Children empty the scrap box of our sweeping robot through a hatch in its top disc. Please design the hatch's lid. Take the hinge pin as datum, with y negative toward the rear.

The opening in the 3 mm disc is 94 mm wide and runs from y = 0.2 to -47.5, with rear corners of 3 mm radius. The pin lies 0.5 mm above the disc's top face. Shut, the lid must be flush with that face. It rests on two walls with their inner faces 88 mm apart and their tops level with the disc's underside.

The hinge is 25 mm long with a 2.2 mm knuckle. Its leaf, 0.6 mm thick, takes two countersunk wood screws, 2 mm thick and 6 mm long with 4 mm heads, at x = ±8.5, y = -6. A separate handle has a tang of 28 by 3 mm that passes through the lid.

A hand may lean on the middle with 20 N. Volume: 20,000 a year.

Flush on top and resting at the disc's underside, the lid has to be 3 mm thick. Laser-cut plywood of that thickness matches the disc.

It measures 93.2 by 46.9 mm, which leaves 0.4 mm at the sides and rear. The rear gap has to allow for the swing. The lower rear edge lies 47.1 mm behind the pin and 3.5 mm below it, so it sweeps a radius of 47.23 mm and passes the opening's edge at 47.5.

A notch 29 mm long in the front edge lets the knuckle sit low. The screws get 1.5 mm pilots, countersunk so that their heads can sink through the thin leaf. But leaf and lid are only 3.6 mm thick together, so on their own they leave the points of the 6 mm screws 2.4 mm out of the underside, where children's fingers go. A pad of 3 mm plywood is therefore glued there, 26 mm wide and from y = -3 to -11, with the same 1.5 mm pilots; the points end 0.6 mm inside it.

The handle's slot is 28.1 by 3.25 mm, 40 mm from the pin. That gives the finger a long lever and leaves 5.5 mm of wood behind the slot.

With 20 N in the middle of an 88 mm span, the moment is 440 N mm. Notch and slot leave 41 mm of width, so even without the pad's help the stress is 7 MPa.

CAD program (CadQuery, mm):

```python
"""Lid. The hinge pin lies along x at y = 0, z = 3.5; the lid's underside lies on z = 0, with a glued pad below it.

BOX_REAR, HATCH_REAR and HINGE_Y are measured from the robot's middle.
"""

import cadquery as cq

SIDES = (1, -1)
PLY = 3
SLOT_PLAY = 0.25
SMALL_PILOT = 1.5
BOX_X = 45.5
BOX_REAR = -82.5
HATCH_W, HATCH_CORNER = 2 * BOX_X + PLY, 3
HATCH_REAR = BOX_REAR + PLY / 2
LID_PLAY = 0.4
HINGE_Y = -33.5
HINGE_T = 0.6
HINGE_GAP = LID_PLAY / 2
HINGE_HEAD_D = 4  # countersunk flush, so that the leaves fold together
HINGE_HOLE_X, HINGE_HOLE_Y = 8.5, 6
HINGE_NOTCH_L, HINGE_NOTCH_W = 29, 5.5
PAD_L, PAD_W, PAD_Y = 26, 8, -7  # plywood glued under the lid, covers the hinge screws' points
HANDLE_Y = -40  # from the hinge pin
GLUE_PLAY = 0.1  # the handle is glued in its slot
HANDLE_TANG = 28


def hatch_plate(width, front, rear):
    return (
        cq.Workplane("XY")
        .moveTo(0, (front + rear) / 2)
        .rect(width, front - rear)
        .extrude(PLY)
        .edges("|Z")
        .edges("<Y")
        .fillet(HATCH_CORNER)
    )


pad = (
    cq.Workplane("XY")
    .box(PAD_L, PAD_W, PLY, centered=(True, True, False))
    .translate((0, PAD_Y, -PLY))
)

lid = (
    hatch_plate(HATCH_W - 2 * LID_PLAY, -HINGE_GAP, HATCH_REAR + LID_PLAY - HINGE_Y)
    .moveTo(0, 0)
    .rect(HINGE_NOTCH_L, HINGE_NOTCH_W)
    .cutThruAll()
    .moveTo(0, HANDLE_Y)
    .rect(HANDLE_TANG + GLUE_PLAY, PLY + SLOT_PLAY)
    .cutThruAll()
    .union(pad)
)

# For the hinge screws, down through lid and pad: the head sinks through the leaf into the wood.
lid = (
    lid.copyWorkplane(cq.Workplane("XY", origin=(0, 0, PLY + HINGE_T)))
    .pushPoints([(side * HINGE_HOLE_X, -HINGE_HOLE_Y) for side in SIDES])
    .cskHole(SMALL_PILOT, HINGE_HEAD_D, 90)
)

result = lid
```
